We need the rotor shaft for a small geared servo drive that moves a running robot's ankle. Heights are from the drive's mounting face, output upward.

- Magnet ring: bore 30, from −64 to −44, bonded on. Motor peak is 3.4 N m at up to 5,200 rpm.
- Two 688 ball bearings, 8 × 16 × 5, inner ring shoulder 10.6: front −41 to −36, rear −70 to −65.
- Sun gear: its 5 mm knurled shank is pressed in from the front and reaches −50.5. Its shoulder rests on the shaft's front end at −35.5.
- A 2 mm rod from the output runs down the middle to −70.5, turning at another speed. The magnet on its end sits in a 4 mm cup, which turns inside the shaft from −73 to −68.
- Encoder magnet: a ring with bore 8.04, from −73 to −71.4, glued on the rear end.

The rotor's weight is felt through a 35:1 gear, so keep it light. Each robot has four; that makes 80 a year.

Everything here is concentric, so the shaft is turned from 7075 bar. Both journals are 8.008 mm for a light press in the bearings, with 10.6 mm shoulders behind them.

The magnets sit on a 29.96 mm drum, against a 1 mm rim at its front. At peak torque the bond sees 3.4 / (0.015 × π × 0.030 × 0.020) = 0.12 MPa, so plain adhesive is enough.

The 5 mm bore holds the sun's shank, lets the rod through and clears its magnet cup by 0.5 mm all round. Over its first 6 mm it opens to 5.5. The knurl then grips only behind the front bearing, from −41.5, and cannot swell the thin journal under the bearing's ring.

Six 7 mm holes run through the drum on a 19 mm circle. They take out about 14 g and leave 2 mm under the magnets and 2.5 mm between holes. The rear journal runs on to −73 to carry the encoder magnet.

The model, in CadQuery:

```python
"""Ankle rotor shaft."""

import cadquery as cq

LEAD_IN = 0.4
GLUE_PLAY = 0.04
JOURNAL_TIGHT = 0.008
BEARING = (8, 16, 5, 10.6)  # bore, outside, width, inner ring
BULKHEAD = 6
SHIELD = 6
SHIELD_HUB = 4
SUN_RELIEF = (0.5, 6)
SENSOR_GAP = 2

nose = (60, 5)  # pilot diameter, height
ring = (57, 0.5, 5)  # thread, pitch, length of the bearing ring
roller = (40, 56, 8)  # crossed roller bearing
gear = (54, 48, 26)  # outside, inside, length of the reducer's ring
stator = (60, 38, 26, 20)  # outside, bore, length, stack
rotor_bore = 30
shank = 5  # of the sun gear

roller_top = nose[1] - ring[2]
roller_foot = roller_top - roller[2]
wall_top = roller_foot - 1 - gear[2]
wall_foot = wall_top - BULKHEAD
stator_top = wall_foot - 1
rotor_top = stator_top - 2
shield_top = stator_top - stator[2] - 1
board_top = shield_top - SHIELD
magnet_foot = board_top + SENSOR_GAP

journal, inner = BEARING[0] + JOURNAL_TIGHT, BEARING[3]
drum, rear = (rotor_bore - GLUE_PLAY) / 2, shield_top + SHIELD_HUB
top, foot, bore = wall_top - 0.5, rotor_top - stator[3], shank / 2
eased, knurl = bore + SUN_RELIEF[0] / 2, top - SUN_RELIEF[1]  # the sun's knurl grips behind the front bearing, and leaves its journal unswollen
chamfer = 0.3

# Half section (radius, z)
rotor_blank = (
    cq.Workplane("XZ")
    .polyline([
        (bore, knurl),
        (eased, knurl),
        (eased, top),
        (journal / 2 - chamfer, top),
        (journal / 2, top - chamfer),
        (journal / 2, wall_foot),
        (inner / 2, wall_foot),
        (inner / 2, rotor_top + 1),
        (drum + 1, rotor_top + 1),
        (drum + 1, rotor_top),
        (drum, rotor_top),
        (drum, foot + LEAD_IN),
        (drum - LEAD_IN, foot),
        (inner / 2, foot),
        (inner / 2, rear),
        (journal / 2, rear),
        (journal / 2, magnet_foot + chamfer),
        (journal / 2 - chamfer, magnet_foot),
        (bore, magnet_foot),
    ])
    .close()
    .revolve(360, (0, 0, 0), (0, 1, 0))
)

# Windows between hub and rim
window_d = round((rotor_bore - inner) / 2.6)
windows = (
    cq.Workplane("XY", origin=(0, 0, rotor_top + 1))
    .polarArray((rotor_bore - window_d - 4) / 2, 30, 360, 6)
    .circle(window_d / 2)
    .extrude(-(stator[3] + 1))
)

result = rotor_blank.cut(windows)
```
